Above the ceiling, the wiring end of a small spotlight has to be closed, and its 3.8 mm lead held so that a tug does not reach the solder joints. The part screws on a hub with an M31 x 0.75 outside thread, which runs from 1.5 to 7 mm above the 34.8 mm seat on which the part lands; the lead leaves at the top through a standard strain relief bush for a hole of 8 mm with flats 7.3 mm apart, in a panel of at most 1.6 mm, and the bush needs 7.2 mm below the panel's outer face. There is 50 mm of room above the seat; 20,000 a year, in dry air.

A closed cup with a shaped hole is quick to die-cast in A380, and only the thread then needs turning.

The outside is 34.8 mm, flush with its seat, and 22 mm high, which leaves the bush well clear of the hub's end. The M31 thread is 6.5 mm deep and is followed by a relief 1.5 mm wide and 31.4 mm across, so the tool can run out and the hub's end finds room. The side wall is thinnest at that relief, about 1.6 mm, and nearly 3 mm above it.

The top is 1.3 mm thick, within the bush's grip. Its hole is cast with the two flats, so the bush cannot turn and no second operation is needed. The outside tapers by 1 degree and the inside by 2.2 degrees to leave the die. The powder coat is masked at the thread.

CAD program (CadQuery, mm):

```python
"""Cap."""

import math

import cadquery as cq

HUB_D = 31
PITCH, RELIEF_W = 0.75, 1.5  # the cap's fine thread, and the width of its relief
CAP_RELIEF_D = 31.4
CAP_D = 34.8
CAP_H = 22
CAP_T, CAP_THREAD = 1.3, 6.5
LEAD_D = 3.8
LEAD_BUSH = (8, 7.3, 1.6, 11, 4.8, 12, LEAD_D)


def flatted(wp, d, flats):
    """Section of a strain relief bushing, and of its hole."""
    y = flats / 2
    x = math.sqrt((d / 2) ** 2 - y**2)
    return (
        wp.moveTo(-x, -y)
        .lineTo(x, -y)
        .threePointArc((d / 2, 0), (x, y))
        .lineTo(-x, y)
        .threePointArc((-d / 2, 0), (-x, -y))
        .wire()
    )


def cap_casting():
    bore = (HUB_D - PITCH) / 2 - 0.3
    body = (
        cq.Workplane("XY")
        .circle(CAP_D / 2)
        .extrude(CAP_H, taper=1)
        .faces(">Z")
        .edges()
        .fillet(0.6)
    )
    cavity = (
        cq.Workplane("XY")
        .circle(bore)
        .extrude(CAP_H - CAP_T, taper=2.2)
        .faces(">Z")
        .edges()
        .fillet(1)
    )
    # the bushing's hole widens inwards
    d, flats = LEAD_BUSH[:2]
    widening = 2 * CAP_T * math.tan(math.radians(2))
    hole = flatted(
        cq.Workplane("XY").workplane(offset=CAP_H - CAP_T), d + widening, flats + widening
    )
    hole = flatted(hole.workplane(offset=CAP_T), d, flats).loft()
    return body.cut(cavity).cut(hole)


thread = cq.Workplane("XY").circle(HUB_D / 2).extrude(CAP_THREAD)
relief = cq.Workplane("XY").workplane(offset=CAP_THREAD).circle(CAP_RELIEF_D / 2).extrude(RELIEF_W)

result = cap_casting().cut(thread).cut(relief)
```
